- Closes the joint between a heater's cover and the liner of its hot bay, so that spilt liquid stays in the bay.
- Above: the flat underside of the cover's rim, round an opening of 158.7 x 102.2 mm, corner radius 1.8 mm. Ribs on the cover leave 167 x 110.5 mm, corner radius 7.5 mm, for the gasket.
- Below: the liner's flat top edge, 160 x 103.5 mm inside and 166 x 109.5 mm outside, on the same centre. It stops 2.8 mm under the rim, held there by screws elsewhere.
- The gasket is fitted with the cover upside down and must stay put while the liner comes in.
- Temperature up to 165 °C beside the block; splashes of water and ethanol.
- 1,500 a year.

The gap is set by other parts, so the seal has to be soft enough not to push the cover up. Closed-cell silicone sponge for 200 °C does that and lets no liquid through its body. At 4 mm thick it is squeezed to 2.8 mm, or 30 %: enough to follow an uneven edge without crushing the cells.

The frame fills the 167 x 110.5 mm between the ribs, which centre it. Its inside is 159 x 102.5 mm, just behind the straight edges of the cover's opening, so it doesn't catch the block there. In the corners its radius is 3.5 mm against the opening's 1.8 mm, so it stands out by up to 0.5 mm; a block pushed right into a corner, with its own radius of 3 mm, only just clears it. The web is 4 mm wide against a 3 mm liner edge, which leaves 0.5 mm to spare on either side.

It is die-cut flat from self-adhesive sheet; the adhesive holds it to the rim during assembly.

The model, in FreeCAD:

```python
"""Rim gasket."""

import FreeCAD as App
import Part
from FreeCAD import Vector

PLATE_W = 167
PLATE_D = 110.5
PLATE_R = 7.5
GASKET_T = 4


def slab(w, d, r, start, end):
    """A rounded pad or pocket from z = start to z = end."""
    box = Part.makeBox(w, d, end - start, Vector(-w / 2, -d / 2, start))
    middle = (start + end) / 2
    corners = [e for e in box.Edges if abs(e.CenterOfMass.z - middle) < 1e-6]
    return box.makeFillet(r, corners)


def plate_less(inset):
    """Width, depth and corner radius that far inside the gasket's outer edge."""
    return PLATE_W - 2 * inset, PLATE_D - 2 * inset, PLATE_R - inset


RIM_GASKET = plate_less(0), plate_less(GASKET_T)


def frame(outer, inner, thickness):
    return slab(*outer, 0, thickness).cut(slab(*inner, 0, thickness))


result = frame(*RIM_GASKET, GASKET_T)
Part.show(result)
```
